Two free wheels at the back of a pool cleaning robot share one fixed line across its tub. Design what they turn on. Distances run from the robot's centre line, in mm.

- Wheels: hubs 22 long, centred at ±92, bore 5.3.
- Tub: one 5.2 bore each side, through a wall whose outer face is at 80.5. The space between the walls is free.
- Each wheel is kept on by a DIN 6799 size 4 clip, 0.7 thick, and needs about 0.3 of end play.
- It has to go in from one side, through both bores.
- Nothing may reach past ±110.
- Worst load: 60 N up on each wheel, when someone leans on the robot out of the water.
- Chlorinated water and sand, 30,000 a year.

A plain bar right across the tub is the simplest answer: it passes both bores from one side and needs no shoulder. It is 5 mm across, which leaves 0.2 mm in the tub and 0.3 mm in the wheels.

The 60 N acts about 12 mm outside the wall. That gives 60 × 12 = 720 N mm on a section modulus of 12.3 mm³, or 59 MPa, well within stainless bar. I choose 316 for the chlorine.

The bar is 212 mm long, so it ends at ±106. Each end has a groove 0.75 mm wide and 4 mm across at its foot, starting 103.3 mm from the middle, which is 0.3 mm beyond the hub. The grooves lie outside the wheels, where the bar no longer bends. Both ends have 0.4 mm chamfers to lead through the bores. Bright bar needs only facing, chamfering and grooving in a lathe.

The model, in build123d:

```python
"""Rear axle. Lies along z, centred."""

from build123d import *

SIDES = (1, -1)
HUB_L = 22
AXLE_D = 5
REAR_X = 92
REAR_AXLE_L = 212
CLIP_T = 0.7
ROD_CHAMFER = 0.4
CLIP_X, CLIP_GROOVE_D, CLIP_GROOVE_W = REAR_X + HUB_L / 2 + 0.3, 4, CLIP_T + 0.05  # DIN 6799 groove

with BuildPart() as axle:
    with BuildSketch(Plane.XZ):
        Rectangle(AXLE_D / 2, REAR_AXLE_L, align=(Align.MIN, Align.CENTER))
        with Locations(*[(CLIP_GROOVE_D / 2, s * (CLIP_X + CLIP_GROOVE_W / 2)) for s in SIDES]):
            Rectangle(AXLE_D, CLIP_GROOVE_W, align=(Align.MIN, Align.CENTER), mode=Mode.SUBTRACT)
    revolve(axis=Axis.Z)
    chamfer(axle.edges().filter_by(lambda e: abs(e.center().Z) > REAR_AXLE_L / 2 - 0.1), ROD_CHAMFER)

result = axle.part
```
